This part sits on a servo and drives a second, free-turning disc through two parallel rods. One goes in each robot, 20 a year.

Datum: the servo's axis, heights from the underside of its ears, y toward the second disc.
- 25-tooth spline, 5.9 mm over the tips, top at 15.4 mm; collar below it ends at 11.6 mm; M3 screw from above.
- Top face at 16.6 mm.
- Rod balls on M2 screws at (±9, −1) mm. Their spacing must match the second disc closely, or the two rods will fight each other.
- Working turn ±45°. At a stall of 600 N mm each rod then carries 47 N.

Matching the second disc matters more than anything else here. The holes are therefore drilled in a jig that locates on the spline, and the same jig serves both discs. They are 2.1 mm, only 0.1 mm over the screws.

I leave the part round, 30 mm across, so after turning, broaching and drilling it is finished. Acetal bar suits all three steps.

The plate is 2 mm thick, on a 9 mm hub that reaches down to 12 mm, just clear of the collar. That gives 2.8 mm of spline. At stall the teeth carry 600/2.8 = 210 N on 25 × 0.25 × 2.8 = 17.5 mm², or 12 MPa. The broach runs out into a 6.2 mm relief groove, and 1.2 mm of plate remains above the spline for the screw to clamp.

The part in build123d (millimetres):

```python
"""Servo disc."""

from build123d import *

ON_FACE = (Align.CENTER, Align.CENTER, Align.MIN)
UNDER_FACE = (Align.CENTER, Align.CENTER, Align.MAX)
M3_CLEAR = 3.2
SERVO_UP = 10
COLLAR_H = 1.6
SPLINE_D, SPLINE_ROOT, SPLINE_TEETH, SPLINE_TOP = 5.9, 5.4, 25, 15.4
HORN_TOP, HORN_FOOT, HORN_HUB = 16.6, SERVO_UP + COLLAR_H + 0.4, 9
SPLINE_PLAY, SPLINE_MOUTH = 0.01, 6  # a side; across the chamfer at its mouth
RELIEF_D, RELIEF_W = 6.2, 0.6  # the broach runs out into it
HORN_PLAY = 0.1  # of a screw in its hole
DISC_D = 30
DISC_R = 9
DISC_T = 2
DISC_BACK = 1  # on both discs the rod balls stand so far behind the axis, which leaves room for other links on the second disc
ROD_D = 2.5
HORN_LINK = dict(ball=5, bore=2, over=5, eye=7, wide=3, shank=5, thread=ROD_D, length=17, solid=5)
DISC_BALLS = [(e * DISC_R, -DISC_BACK, HORN_LINK["bore"]) for e in (-1, 1)]


def spline(play=0):
    """The corners of the 25-tooth servo spline."""
    return [tuple(Vector((SPLINE_ROOT if k % 2 else SPLINE_D) / 2 + play, 0).rotate(Axis.Z, 180 * k / SPLINE_TEETH))[:2] for k in range(2 * SPLINE_TEETH)]


def horn(plan, holes, thick):
    with BuildPart() as part:
        extrude(Pos(0, 0, HORN_TOP) * plan, amount=-thick)
        with Locations((0, 0, HORN_FOOT)):
            Cylinder(HORN_HUB / 2, HORN_TOP - thick - HORN_FOOT, align=ON_FACE)
        with BuildSketch(Plane.XY.offset(SPLINE_TOP)):
            Polygon(*spline(SPLINE_PLAY), align=None)
        extrude(amount=HORN_FOOT - SPLINE_TOP, mode=Mode.SUBTRACT)
        with Locations((0, 0, SPLINE_TOP)):
            Cylinder(RELIEF_D / 2, RELIEF_W, align=UNDER_FACE, mode=Mode.SUBTRACT)
        with Locations(Pos(0, 0, HORN_FOOT) * Rot(180, 0, 0)):
            CounterSinkHole(M3_CLEAR / 2, SPLINE_MOUTH / 2, counter_sink_angle=90)
        for x, y, screw in holes:
            with Locations((x, y, HORN_TOP)):
                Hole((screw + HORN_PLAY) / 2)
    return part.part


with BuildSketch() as plan:
    Circle(DISC_D / 2)

result = horn(plan.sketch, DISC_BALLS, DISC_T)
```
